Background: a centrifuge bucket hangs and swings on two short pins that stand out of steel forks. A rotor has eight; 4,000 are needed a year.

Measured from the fork's face:
- Behind it: an 18 H7 bore through 24 mm of steel, with a 1.6 mm chamfer at the mouth. The far side is open for access.
- In front: an aluminium slot, 23.65 mm wide with a round end. Its straight wall runs from 1 to 7.6 mm, its floor lies at 8.9 mm.
- The bucket should have 0.5 to 1.5 mm of side play between its two pins.
- Load: up to 44 kN across the pin at top speed, centred 4.75 mm out, on and off for 20,000 runs.
- The bucket swings 90 degrees on it each run, greased.
- The pin must not creep out toward the bucket.
- Wiped with detergent and ethanol.

Bending rules. The moment peaks about 6 mm below the shoulder: 44,000 × 8.3 / 573 = 640 MPa in an 18 mm shank. Hardened 17-4PH yields at about 1,070 and doesn't rust.

The pin is turned and tapped soft, hardened, then form-ground on shank, fillet, shoulder and head. The R1.5 fillet has no relief groove, which would thin the shank under the shoulder. The shank is 18.03 mm for a press fit, with a 1.5 mm lead-in. It is 23.5 long, so it ends 0.5 mm inside the fork, and a washer there can pull the shoulder home through the M8 thread in its end.

The head is 23.5 mm across and stands 8.5 mm proud, which leaves 0.4 mm to the slot's floor, 0.8 for the pair. Over its last 3 mm it falls off by 0.03 mm in radius, so that its edge doesn't dig into the aluminium.

The model, in OpenSCAD:

```openscad
// Trunnion pin.

$fn = 96;
eps = 0.01;

BREAK = 0.5;
TAP_DRILL = [[2.5, 2.05], [4, 3.3], [8, 6.8]];
PRONG_W = 24;
PIN_D = 23.5;
PIN_HEAD = 7.5;
PIN_NECK_D = 22.5;
PIN_PROUD = 8.5;
PIN_NOSE_R = 1;
CROWN = 0.03;  // the head falls off toward its end, so that its edge doesn't dig into the bucket
CROWN_L = 3;
SEAT_D = 18;
PRESS = 0.03;
SHANK_L = PRONG_W - 0.5;
LEAD_IN = 1.5;
PIN_FILLET = 1.5;  // ground with the shank, without a relief
PIN_SCREW = 8;
PIN_THREAD = 13;
PIN_DRILLED = 17;

function xy(corner) = [corner[0], corner[1]];
function unit(v) = v / norm(v);

// The arc that rounds corner p between its neighbours a and b.
function arc(a, p, b, radius) =
    let (u = unit(a - p),
         v = unit(b - p),
         half = acos(u * v) / 2,
         centre = p + unit(u + v) * radius / sin(half),
         from = p + u * radius / tan(half) - centre,
         start = atan2(from[1], from[0]),
         sweep = (180 - 2 * half) * sign(cross(v, u)),
         steps = ceil($fn / 4))
    [for (i = [0 : steps])
        centre + radius * [cos(start + sweep * i / steps), sin(start + sweep * i / steps)]];

// The outline with the corners [x, y] or [x, y, radius].
function rounded(corners) =
    let (n = len(corners))
    [for (i = [0 : n - 1])
        each len(corners[i]) == 3
            ? arc(xy(corners[(i + n - 1) % n]), xy(corners[i]), xy(corners[(i + 1) % n]), corners[i][2])
            : [corners[i]]];

// The room of a blind tapped hole, from z = 0 down.
module tapped_hole(size, thread, drilled) {
    core = lookup(size, TAP_DRILL) / 2;
    rotate_extrude()
        polygon([[0, eps], [size / 2, eps], [size / 2, -thread], [core, -thread], [core, -drilled],
                 [0, -drilled - core * tan(20)]]);
}

// From the lead-in out along the shoulder, which lies at 0.
function pin_shank() =
    let (shank = (SEAT_D + PRESS) / 2)
    [[shank, LEAD_IN - SHANK_L], [shank, 0, PIN_FILLET], [PIN_NECK_D / 2, 0]];

// The face that the bucket swings on.
function pin_head() =
    let (head = PIN_D / 2)
    [[head, PIN_PROUD - PIN_HEAD], [head, PIN_PROUD - CROWN_L], [head - CROWN, PIN_PROUD, PIN_NOSE_R]];

function pin_profile() =
    [[SEAT_D / 2 - BREAK, -SHANK_L], each pin_shank(),
     [PIN_NECK_D / 2, PIN_PROUD - PIN_HEAD - BREAK], each pin_head()];

module pin() {
    difference() {
        rotate_extrude()
            polygon(rounded([[0, -SHANK_L], each pin_profile(), [0, PIN_PROUD]]));
        translate([0, 0, -SHANK_L])
            rotate([180, 0, 0])
                tapped_hole(PIN_SCREW, PIN_THREAD, PIN_DRILLED);
        // chamfer at the mouth of the hole
        translate([0, 0, -SHANK_L - eps])
            cylinder(h = BREAK + 2 * eps, r1 = PIN_SCREW / 2 + BREAK + eps, r2 = PIN_SCREW / 2 - eps);
    }
}

pin();
```
